Inside a robot's roll joint, a piece between the tool flange and the gear's flexible cup must hold the bearing's inner ring on the flange. The flange ends in a flat face 30 mm in diameter, the datum, with an 11 mm centring hole and six M4 threads on a 17 mm circle. The inner ring surrounds it, reaches out to 42 mm and carries a picked shim of 38 mm outside diameter that stands 0.02 mm proud of the datum until the screws nip it. The bearing's outer ring starts at 43 mm and does not turn with it. On the other side the cup rests on a 23 mm boss with the same hole pattern. Its thin floor outside the boss starts only 0.2 mm higher, flexes, and needs 1 mm of air. Six M4 screws pass through the whole stack, and a spigot of just under 11 mm centres it. Gear torque peaks at 18 N m, in grease. The yearly number is 100.

One set of screws has to do two jobs here: drive the flange and nip the bearing. A flat ring turned from C45 steel does both, lying metal to metal on the flange while its rim presses on the shim.

The rim is 39 mm in diameter. It covers the 38 mm shim and stays 2 mm inside the bearing's outer ring in radius, so nothing rubs.

Total thickness is 2.8 mm. Outside the 23 mm boss the face is turned back by 0.8 mm. With the cup's own 0.2 mm this gives its floor the 1 mm of air, and the rim is still 2 mm thick.

The 11 mm bore lets the centring spigot through into the flange. Six 4.5 mm holes clear the M4 screws. At 4.5 N m each these hold about 37 N m by friction, twice the gear's peak, so the ring needs no keys or pins.

The part in CadQuery (millimetres):

```python
"""Clamp ring. z runs along the roll axis: the flange's face, the datum, lies at z = -62.3, and the cup's side is up."""

import cadquery as cq

SHIM = 0.2  # a roller ring's shim is picked to measure, to nip the ring by 0.02 when the flanges close metal to metal
CUP_BOSS_D = 23
CUP_BORE = 11
CUP_PCD = 17
ROLL_RING = (30, 55, 10)
CUP_RELIEF = 0.8
ROLL_RING_Z = -72.5
ROLL_RING_TOP = ROLL_RING_Z + ROLL_RING[2]
CLAMP_RING_D, CLAMP_RING_T = 39, 2.8
FLANGE_TOP = ROLL_RING_TOP + SHIM  # the clamp ring lies flat on the flange

result = (
    cq.Workplane("XY", origin=(0, 0, FLANGE_TOP))
    .circle(CLAMP_RING_D / 2)
    .extrude(CLAMP_RING_T - CUP_RELIEF)
    .edges("%CIRCLE")
    .chamfer(0.3)
    .faces(">Z")
    .workplane()
    .circle(CUP_BOSS_D / 2)
    .extrude(CUP_RELIEF)
    .faces(">Z")
    .workplane()
    .hole(CUP_BORE)
    .edges("%CIRCLE")
    .edges(cq.selectors.RadiusNthSelector(0))
    .chamfer(0.3)
    .faces(">Z")
    .workplane()
    .polarArray(CUP_PCD / 2, 0, 360, 6)
    .hole(4.5)
)
```
